Design the output shaft of a slow gearmotor: 10 r/min, two shifts a day, 370 Nm at most. Distances run along the axis from the unit's centre plane, positive toward the driven machine.

- Wheel hub: bore 48 mm, from -30 to 30, key 14 x 9 x 56.
- Two ball bearings 45 x 85 x 19, inner faces at -46 and 46. A spacer fills -46 to -30.
- Lip seal for a 45 mm shaft, from 71 to 81.
- Driven end: 35 k6 from 85 to 155, key 10 x 8 x 56 in the middle, M12 centre thread.
- A closing cap stands at -79.

A sprocket pulls with 8 kN at 120, in any direction. The housing is in one piece, so the shaft is pushed in from the driven side, through a wheel that is already inside. We build 5,000 a year.

The most loaded section is near the driven end. At the start of the output keyway, 28 mm from the load, the section left beside the keyway sees 8,000 x 28 / 3,570 = 63 MPa in bending. Torsion adds 370,000 / 7,780 = 48 MPa. Together that is √(63² + 3 x 48²) = 104 MPa, which C45 carries without hardening.

The shaft enters from the driven side, so its seats grow in that direction: 45 mm for the far bearing, 48 mm for the hub, then a 55 mm collar. The collar, from 30 to 46 mm, stops the hub on one face and the near bearing on the other.

The near 45 mm seat runs on to the shoulder at 85 mm, so the seal runs on it too. A 1.6 mm radius eases the step down to 35 mm.

The two corners at the foot of the collar are rounded too. The bending moment peaks at the near bearing, with 8,000 x 64.5 / 8,950 = 58 MPa that reverses at every turn, so a crack could start from a sharp corner there. The corner at 46 mm has a radius of 0.8 mm, which the bearing's own rounding clears, and the one at 30 mm a radius of 0.4 mm, which goes inside the hub's 0.5 mm chamfer.

It is turned from bar, the keyways are milled, and the seats are ground between centres. The countersink of the M12 thread is a 60° cone, 2.6 mm deep for a 15 mm mouth, because in the usual 90° countersink a 60° centre would bear only on an edge.

The model, in OpenSCAD:

```openscad
// Output shaft.

$fn = 96;
eps = 0.01;

TIGHT = 0.01;
// DIN 6885: wide, high, depth in shaft
KEY_35 = [10, 8, 5];
KEY_48 = [14, 9, 5.5];
OUT_BEARING = [45, 85, 19];
PITCH = 1.75;  // M12
ROOM_Y = 46;
OUT_SEAT = ROOM_Y + OUT_BEARING[2];
// keyed shaft 35 k6 x 70, M12 centre
SHAFT_D = 35;
SHAFT_L = 70;
SHOULDER = 85;
SHAFT_KEY = 56;
SHAFT_TAP = 28;
HUB_BORE = 48;
HUB_HALF = 30;
COLLAR_D = 55;
WHEEL_KEY = 56;

SHOULDER_R = 1.6;
// Radii at the foot of the collar
HUB_CORNER = 0.4;  // inside the hub's chamfer
BEARING_CORNER = 0.8;  // inside the bearing's rounding
end = SHOULDER + SHAFT_L;

// A blind tapped hole down from z = 0, countersunk for a 60 degree centre and ending in the drill's point.
module tapped(d, grip, sink) {
    thread = grip + 1.5 * PITCH;
    hole = grip + 3.5 * PITCH;
    core = (d - PITCH) / 2;
    rotate_extrude()
        polygon([
            [0, eps], [d / 2 + sink + eps * tan(30), eps], [d / 2, -sink / tan(30)],
            [d / 2, -thread], [core, -thread], [core, -hole],
            [0, -hole - core * tan(20)]
        ]);
}

// The closed keyway in a shaft along Z, on its +X side.
module keyseat(d, key, length, z) {
    translate([d / 2 - key[2], 0, z])
        rotate([90, 0, 90])
            linear_extrude(height = key[1])
                hull()
                    for (side = [-1, 1])
                        translate([0, side * (length - key[0]) / 2])
                            circle(d = key[0]);
}

// DIN 332 centre in the shaft's lower end at z.
module centre_hole(z) {
    translate([0, 0, z - eps])
        cylinder(r1 = 2 + eps * tan(30), r2 = 0, h = 2 / tan(30) + eps);
}

// (radius, z) along the output shaft, from its capped end.
module output_profile() {
    seat = (OUT_BEARING[0] + TIGHT) / 2;
    hub = (HUB_BORE + 2 * TIGHT) / 2;
    r = (SHAFT_D + TIGHT) / 2;
    polygon(concat(
        [
            [0, -OUT_SEAT], [seat - 1, -OUT_SEAT], [seat, 1 - OUT_SEAT],
            [seat, 1 - HUB_HALF], [hub - 1, 1 - HUB_HALF], [hub, 2 - HUB_HALF]
        ],
        [for (a = [180 : -7.5 : 90])
            [hub + HUB_CORNER + HUB_CORNER * cos(a), HUB_HALF - HUB_CORNER + HUB_CORNER * sin(a)]],
        [[COLLAR_D / 2, HUB_HALF], [COLLAR_D / 2, ROOM_Y]],
        [for (a = [270 : -7.5 : 180])
            [seat + BEARING_CORNER + BEARING_CORNER * cos(a), ROOM_Y + BEARING_CORNER + BEARING_CORNER * sin(a)]],
        [[seat, SHOULDER - 2], [seat - 1, SHOULDER]],
        [for (a = [270 : -7.5 : 180])
            [r + SHOULDER_R + SHOULDER_R * cos(a), SHOULDER + SHOULDER_R + SHOULDER_R * sin(a)]],
        [[r, end - 1], [r - 1, end], [0, end]]
    ));
}

difference() {
    rotate_extrude() output_profile();
    translate([0, 0, end]) tapped(12, SHAFT_TAP - 3, 1.5);
    centre_hole(-OUT_SEAT);
    keyseat(SHAFT_D, KEY_35, SHAFT_KEY, SHOULDER + SHAFT_L / 2);
    keyseat(HUB_BORE, KEY_48, WHEEL_KEY, 0);
}
```
